When no drain hose is fitted, the outlet of a dispenser's priming vessel has to be closed by something a user can push on and pull off by hand. The outlet is a polypropylene spigot that points straight down, 8.8 mm across at its end and widening to 9.2 mm over 10 mm, with a bore of about 6 mm. The spigot's end lies 6 mm below the vessel's underside, and liquid can stand up to 29 mm above it. The closure meets reagents, water, detergent and 70% ethanol, and must bear 50 autoclave cycles of 20 minutes at 121 °C. Each instrument has one, which makes 1,000 a year.

Liquid hardly loads this cap: 29 mm of water is 0.28 kPa, and on the spigot's 61 mm² that is 0.02 N. What matters is a tight fit on a slightly tapered spigot, again and again, after autoclaving. Silicone stretches over it, seals without a separate ring and withstands 121 °C.

The bore is 8.5 mm. The spigot measures 8.8 mm at its end and 9.04 mm where the cap's rim sits, so the rubber is stretched by 3.5 to 6%. The grip is tightest at the rim.

The bore is 6 mm deep, equal to the spigot's length below the vessel, so the cap can go fully home. The wall is 1.75 mm and the floor 1.5 mm. The outside is a plain 12 mm cylinder, 7.5 mm high, with a rounded lower edge. With no undercut anywhere, it comes straight out of a simple two-part mould.

CAD program (CadQuery, mm):

```python
"""Drain cap."""

import cadquery as cq

cap = (
    cq.Workplane("XY", origin=(0, 0, -1.5))
    .circle(6)
    .extrude(7.5)
    .faces("<Z")
    .edges()
    .fillet(1)
    .faces(">Z")
    .workplane(origin=(0, 0, 6))
    .circle(4.25)
    .cutBlind(-6)
)

result = cap
```
